Eight of these wheels carry a 1,750 kg tracked robot on the lower run of its rubber tracks; 480 are needed a year.

Requirements:
- It rolls on the track's inner face, 120 mm below the axle's centre.
- It runs between two rows of rubber lugs whose inner faces are 76 mm apart, and must not rub on them.
- It turns on a fixed axle with a 30 mm journal, on two sealed ball bearings of 30 × 62 × 16 mm. An end screw clamps both inner rings through a spacer 38 mm long.
- The outer rings turn with the wheel, under a load that stands still.
- Radial load: 8.6 kN when the machine tips over an edge on one pair of wheels. Speed: about 60 rpm.
- Grit, water and knocks.

The track fixes the diameter at 240 mm. A width of 70 mm leaves 3 mm to the lugs on each side. A solid disc would be needlessly heavy, so the wheel has a hub, one 14 mm web and a rim. In iron, sand casting gives that shape nearly finished. The inside of the rim and the outside of the hub lean 3 mm over their height, so that the pattern draws.

The web is ample: across the hub, 8,600/(92 × 14) is about 7 MPa.

Rim, hub and bearing seats are turned. The load travels round the outer rings, so these are pressed in, 0.012 mm tight. A 54 mm bore between the seats leaves shoulders 4 mm high. One seat is 16 mm deep and the other 16.5 mm. The shoulders are thus 37.5 mm apart, and the 38 mm spacer sets the bearings' distance, not the casting.

CAD program (CadQuery, mm):

```python
"""Road roller. Its axle lies along z, with the origin in the middle of the wheel; the deeper bearing seat is at +z."""

import cadquery as cq

LEAD_IN = 0.5
BEARING_PRESS = 0.012
BEARING_FLOAT = 0.5
ROLLER_D = 240
WHEEL_W, WHEEL_HUB_D, WHEEL_WEB, WHEEL_RIM = 70, 92, 14, 12
WHEEL_BEARING = (30, 62, 16)  # 6206


def wheel_casting(d):
    hub, rim, half, web, lean = WHEEL_HUB_D / 2, d / 2 - WHEEL_RIM, WHEEL_W / 2, WHEEL_WEB / 2, 3
    upper = [(d / 2, half), (rim, half), (rim - lean, web), (hub + lean, web), (hub, half), (0, half)]
    return (
        cq.Workplane("XZ")
        .polyline([(r, -z) for r, z in upper[::-1]] + upper)
        .close()
        .revolve(360, (0, 0), (0, 1))
        .edges("%CIRCLE")
        .filter(lambda e: abs(e.Center().z) < WHEEL_WEB)
        .fillet(8)
        .edges("%CIRCLE")
        .filter(lambda e: abs(e.radius() - rim) < 0.01)
        .fillet(2)
    )


def track_wheel(d):
    _, outer, wide = WHEEL_BEARING
    seat_d = outer - BEARING_PRESS
    return (
        wheel_casting(d)
        .faces(">Z")
        .workplane(origin=(0, 0, 0))
        .cboreHole(outer - 8, seat_d, wide + BEARING_FLOAT)
        .faces("<Z")
        .workplane(origin=(0, 0, 0))
        .circle(seat_d / 2)
        .cutBlind(-wide)
        # Lead-ins of the bearing seats
        .edges(">Z or <Z")
        .edges(cq.selectors.RadiusNthSelector(0))
        .chamfer(LEAD_IN)
    )


result = track_wheel(ROLLER_D)
```
